A brush head in a floor-cleaning robot is raised by a lead screw, yet must float upward freely when it meets a sill. This part links the head to the screw's nut.

Datum: the head's flat top, on the screw's axis.
- The nut has a flange 17 mm square and 3.5 mm thick, with its underside 37.5 mm up while the head hangs. Above it is a round boss of 10.2 mm. The part must keep the nut from turning (0.2 N m).
- A spring of 16 mm outside diameter stands between head and flange.
- Two M4 screws come up through the head at x ±15, y 4.
- The head may float up 26 mm. The part then passes a chassis opening of 44 × 26 mm and must stay below 45 mm high to miss the motor.
- Pull: 150 N if the head jams.
- Splashing water and detergent; 6,000 a year.

The nut has to pull the head up but never push it down, so the part is a square chimney whose roof rests on the nut's flange. When the head meets a sill, the roof simply lifts off.

Glass-filled nylon, injection moulded, suits 6,000 a year and the wet. The inside is 18.2 mm square at the foot and narrows by half a degree per side to about 17.5 mm under the roof. That leaves the 17 mm flange about 0.2 mm on each side where it hangs, and still lets the spring in. A hole of 11.6 mm in the 3 mm roof clears the nut's boss.

Walls of 2 mm are ample: 150 N over roughly 150 mm² is 1 MPa. Total height is 44 mm. Two ears, 8 mm high, take heat-set M4 inserts, since threads cut in the nylon would wear when heads are serviced. At 39 mm across, the ears pass the chassis opening.

The model, in CadQuery:

```python
"""Hanger."""

import math
import cadquery as cq

WALL = 3
BASE_Z, BASE_T = 100, 4
BASE_TOP = BASE_Z + BASE_T
DECK_POST = 70
DECK_Z = BASE_TOP + DECK_POST
HOOD_TOP = 65
LIFT = 25
STEPPER_L = 36
STEPPER_Z = DECK_Z - STEPPER_L
NUT_T = 3.5
NUT_L = 8.5
NUT_Z = STEPPER_Z - 2 - LIFT - NUT_L
HANGER_S, HANGER_WALL, HANGER_EAR, HANGER_BOSS = 22.2, 2, (15, 4), 8
SIDES = (1, -1)


def tan(angle):
    return math.tan(math.radians(angle))


def pair(x, y=0):
    return [(s * x, y) for s in SIDES]


def rounded(width, depth, radius):
    return cq.Sketch().rect(width, depth).vertices().fillet(radius)


def tapered(width, depth, radius, length, angle):
    """A rounded block that narrows by angle from the plane on."""
    less = 2 * length * tan(angle)
    start = rounded(width, depth, radius)
    end = rounded(width - less, depth - less, max(radius - less / 2, 0.3))
    return (
        cq.Workplane("XY")
        .placeSketch(start, end.moved(cq.Location(cq.Vector(0, 0, length))))
        .loft(ruled=True)
    )


HANGER_H = NUT_Z + NUT_T - HOOD_TOP


def hanger_room():
    return tapered(HANGER_S - 2 * HANGER_WALL, HANGER_S - 2 * HANGER_WALL, 1.5, HANGER_H, 0.5)


def make_hanger():
    """It stands on a head. Its roof rests on the lead nut's square flange, which it keeps from turning."""
    body = tapered(HANGER_S, HANGER_S, 1.5 + HANGER_WALL, HANGER_H + WALL, 0.5)
    ears = tapered(2 * HANGER_EAR[0] + 9, 9, 4.4, HANGER_BOSS, 1).translate((0, HANGER_EAR[1], 0))
    bore = cq.Workplane("XY").circle(5.8).extrude(HANGER_H + WALL, both=True)
    # heat-set inserts M4
    inserts = cq.Workplane("XY").pushPoints(pair(*HANGER_EAR)).circle(2.5).extrude(HANGER_BOSS, both=True)
    return body.union(ears).cut(hanger_room()).cut(bore).cut(inserts)


result = make_hanger()
```
